When a drone's arm is folded for transport, the rotor unit at its end needs support from the next arm's hinge fitting. The rest mounts on an upright flat of that fitting, 12 mm wide and 37 mm high, with M3 threads 14.5 mm above and below the arm's axis. The rotor unit swings in level and stops with its underside 24 mm below that axis, between about 15 and 31 mm out from the flat. It weighs 1 kg, and the van's shocks reach 2 g. The rest lives outdoors among pesticides, and 12,000 are needed a year.

A hook open at the top lets the unit swing in level. Its shelf starts 26 mm below the axis and rises to 24.5 mm at the tip, 31 mm out, so the unit passes over it with 0.5 mm to spare and settles when the arm sags.

Glass-filled nylon is stiff enough for a short cantilever, and at 12,000 a year a mould pays. The hook keeps one profile over its 12 mm width, so the tool parts along the middle, with a slide for the screw holes.

The back plate is 5.5 mm thick. A 2 g shock puts 20 N on the tip. That gives about 0.57 N m at the lower screw hole, the weakest section, and under 20 MPa. The shelf tapers from about 5 mm at its root to 3 mm. The screw heads sit in recesses 0.8 mm deep.

The model, in CadQuery:

```python
"""Arm rest. A hook for stowing the buyer's rotor unit of the neighbouring arm; the bare tube ends short of it. y = 0 on the fitting."""

import cadquery as cq

SIDES = (1, -1)
REST_W = 12
REST_T = 5.5
REST_SCREW_Z = 14.5
REST_SINK = 0.8  # of its screws' heads

# corners (y, z, radius), anticlockwise
CORNERS = [
    (0, 20, 0),
    (-REST_T, 20, 1.5),
    (-REST_T, -21, 4),
    (-12, -26, 8),
    (-31, -24.5, 1),
    (-31, -27.5, 1),
    (-11, -31.5, 12),
    (0, -23.5, 8),
]

rest = (
    cq.Workplane("YZ")
    .polyline([(y, z) for y, z, _ in CORNERS])
    .close()
    .extrude(REST_W / 2, both=True)
)
for y, z, radius in CORNERS:
    if radius:
        rest = rest.edges(cq.selectors.NearestToPointSelector((0, y, z))).fillet(radius)

rest = (
    rest.copyWorkplane(cq.Workplane("XZ", origin=(0, -REST_T, 0)))
    .pushPoints([(0, side * REST_SCREW_Z) for side in SIDES])
    .cboreHole(2 * 1.7, 2 * 3.1, REST_SINK, REST_T)
)

result = rest
```
